The body of a small unmanned aircraft is two shells, 1.2 mm thick, that butt together on the vertical middle plane. Something inside must join them round the nose, from the front of the top hatch's rim, 153 mm behind the nose tip, to the launch hook's slot in the belly at 156 mm. Measured from the tip, the outer skin lies 31 mm above and 49 mm below at 43 mm aft, 48 and 80 at 85 mm, and 63 and 106 at 137 mm. A thin air hose passes through the top of the seam at 107 mm aft and needs a 6 mm hole. The joint sees air loads at 25 m/s, rain and handling knocks. The hose and other leads use the space behind it. Yearly need: 300.

A butt joint between 1.2 mm edges has almost no glue area, so the piece laps both shells by 12 mm, which makes it 24 mm wide. It is about 1.2 mm thick, like the skin it joins, and leaves the space behind free for the hose.

It follows the curved inside of the nose along the top and the belly, a shape that flat strip wouldn't take. I print it in PA12, since 300 a year doesn't repay a mould. The shape is set back 0.3 mm from the nose, which opens a thin glue gap on the sloping walls.

In the first 22 mm behind the tip the piece is solid, which joins its upper and lower legs and lets it be placed in one go. It needn't be solid so far back: at 22 mm the room inside the skin is already 45 mm high, and the solid weighs about 10 g, more than both legs together. Starting the hollow 10 mm behind the tip would save most of that and still join the legs. The top leg has the 6 mm hole for the hose. Both legs end at 153 mm. That is 3 mm short of the hook's slot, but leaves only 0.05 mm to the hatch rim, less than a print holds, so the top leg's end is filed until it goes in freely.

The part in CadQuery (millimetres):

```python
"""Nose strip. Laps the seam from the battery hatch round the nose to the hook.

x runs across the body, y aft and z up; the nose tip is at y = -595, z = 235.
"""

import math
import cadquery as cq

X = cq.Vector(1, 0, 0)
SKIN = 1.2
BOND = 0.1
THRUST_Z, NOSE_Y, TAIL_Y, TAIL_D = 235, -595, 817, 75
BODY_ROWS = [  # y, top, bottom, half width, height of the chine, how faceted, how much keel
    (NOSE_Y, 237, 233, 2, THRUST_Z, 0, 0), (-582, 249, 216, 17, 237, 0, 0), (-552, 266, 186, 41, 243, 0.15, 0),
    (-510, 283, 155, 65, 250, 0.45, 0), (-458, 298, 129, 85, 256, 0.75, 0.1), (-390, 309, 109, 98, 260, 0.95, 0.5),
    (-310, 316, 97, 106, 262, 1, 0.9), (-240, 318, 94, 108.5, 262, 1, 1), (160, 318, 94, 108.5, 262, 1, 1),
    (260, 317, 99, 104, 262, 1, 0.7), (360, 314, 114, 93, 262, 1, 0.2), (470, 308, 141, 77, 260, 0.95, 0),
    (590, 294, 172, 55, 253, 0.7, 0), (715, 283, 190, 44, 243, 0.3, 0),
    (TAIL_Y, THRUST_Z + TAIL_D / 2, THRUST_Z - TAIL_D / 2, TAIL_D / 2, THRUST_Z, 0, 0)]
BODY_STATIONS = [NOSE_Y, -589, -581, -569, -552, -531, -506, -476, *range(-440, 761, 40), 790, TAIL_Y]
KEELED = [(0, 1), (0.55, 0.96), (1, 0), (0.73, -0.875), (0.45, -0.895), (0.22, -0.993), (0, -1)]
PLAIN = [(0, 1), (0.55, 0.96), (1, 0), (0.75, -0.93), (0.45, -0.975), (0.22, -0.993), (0, -1)]
ROUND_ARCS = [2, 60, 106, 140, 162, 178]  # where the corners' arcs meet on a round section, degrees from the crown
CREASES = [(0.15, 0.13), (0.16, 0.09), (0.17, 0.6), (0.33, 0.35), (0.42, 0.5)]  # share of each flank that a crease's blend takes
RIM_LAP = 6
BATTERY_HATCH_FRONT = -436
STRIP_HALF = 12
STRIP_T = 1.2
PROBE_Z = 291
PROBE_HOLE_Y = -488


def mix(a, b, t):
    return a + (b - a) * t


def smooth(rows, at):
    """The row at a place, on curves that pass through the given rows and never overshoot them."""
    def rate(i):
        return [(v - u) / (rows[i + 1][0] - rows[i][0]) for u, v in zip(rows[i], rows[i + 1])]

    def slope(i):
        return [2 * p * q / (p + q) if p * q > 0 else 0 for p, q in zip(rate(max(i - 1, 0)), rate(min(i, len(rows) - 2)))]

    k = max(0, min(len(rows) - 2, sum(r[0] <= at for r in rows) - 1))
    h = rows[k + 1][0] - rows[k][0]
    t = (at - rows[k][0]) / h
    return [(1 + 2 * t) * (1 - t) ** 2 * a + t * (1 - t) ** 2 * h * p + t * t * (3 - 2 * t) * b + t * t * (t - 1) * h * q
            for a, b, p, q in zip(rows[k], rows[k + 1], slope(k), slope(k + 1))][1:]


def turn(point, degrees):
    c, s = math.cos(math.radians(degrees)), math.sin(math.radians(degrees))
    return point[0] * c - point[1] * s, point[0] * s + point[1] * c


def closed(edges):
    """A wire of these edges, shut by straight lines 1 past the middle."""
    top, bottom = edges[0].startPoint(), edges[-1].endPoint()
    stops = [bottom, bottom - X, top - X, top]
    return cq.Wire.assembleEdges(edges + [cq.Edge.makeLine(a, b) for a, b in zip(stops, stops[1:])])


def body_corners(y, inset=0):
    """Corners of the left half section, each with the shares of its two flanks that its blend takes."""
    top, bottom, half, chine, facet, keel = smooth(BODY_ROWS, y)
    if inset:
        steep = [inset * math.hypot(1, b - a) for a, b in zip(smooth(BODY_ROWS, y - 0.5), smooth(BODY_ROWS, y + 0.5))]
        top, bottom, half = top - steep[0], bottom + steep[1], half - steep[2]
    spans = [math.radians(b - a) / 2 for a, b in zip(ROUND_ARCS, ROUND_ARCS[1:])]
    circle = [(0, 1), *(turn((0, 1 / math.cos(s)), -a - math.degrees(s)) for a, s in zip(ROUND_ARCS, spans)), (0, -1)]
    reach = [math.radians(ROUND_ARCS[0]), *map(math.tan, spans), math.radians(ROUND_ARCS[0])]
    points = []
    for r, p, k in zip(circle, PLAIN, KEELED):
        u, v = (mix(r[i], mix(p[i], k[i], keel), facet) for i in (0, 1))
        points.append(cq.Vector(u * half, y, chine + v * (top - chine if v > 0 else chine - bottom)))
    blends = [[mix(0.94 * reach[i] / (reach[i] + reach[i + step]), share, facet) for step, share in zip((-1, 1), crease)] for i, crease in enumerate(CREASES, 1)]
    return points, blends


def body_edges(y, inset=0):
    points, blends = body_corners(y, inset)
    edges, at = [], points[0]
    for i, (back, on) in enumerate(blends, 1):
        a, b = mix(points[i], points[i - 1], back), mix(points[i], points[i + 1], on)
        edges += [cq.Edge.makeLine(at, a), cq.Edge.makeBezier([a, mix(a, points[i], 0.63), mix(b, points[i], 0.63), b])]
        at = b
    return edges + [cq.Edge.makeLine(at, points[-1])]


def hold():
    """The room in the left half, which reaches 1 past the middle."""
    sections = [body_edges(y, SKIN) for y in (NOSE_Y + 4, NOSE_Y + 9, *BODY_STATIONS[2:])]
    return cq.Solid.makeLoft([closed(e) for e in sections])


end = BATTERY_HATCH_FRONT - RIM_LAP - BOND / 2
sections = [body_edges(mix(NOSE_Y + 22, end + 1, k / 6), SKIN + BOND + STRIP_T) for k in range(7)]
inside = cq.Solid.makeLoft([closed(e) for e in sections])
probe_hole = cq.Workplane("XY", origin=(0, PROBE_HOLE_Y, PROBE_Z - 12)).circle(6 / 2).extrude(20)

result = (
    cq.Workplane("XY", origin=(0, NOSE_Y, 100))
    .box(STRIP_HALF, end - NOSE_Y, 220, centered=False)
    .intersect(cq.Workplane(obj=hold()).translate((0, 3 * BOND, 0)))
    .cut(cq.Workplane(obj=inside))
    .mirror("YZ", (0, 0, 0), union=True)
    .cut(probe_hole)
)
```
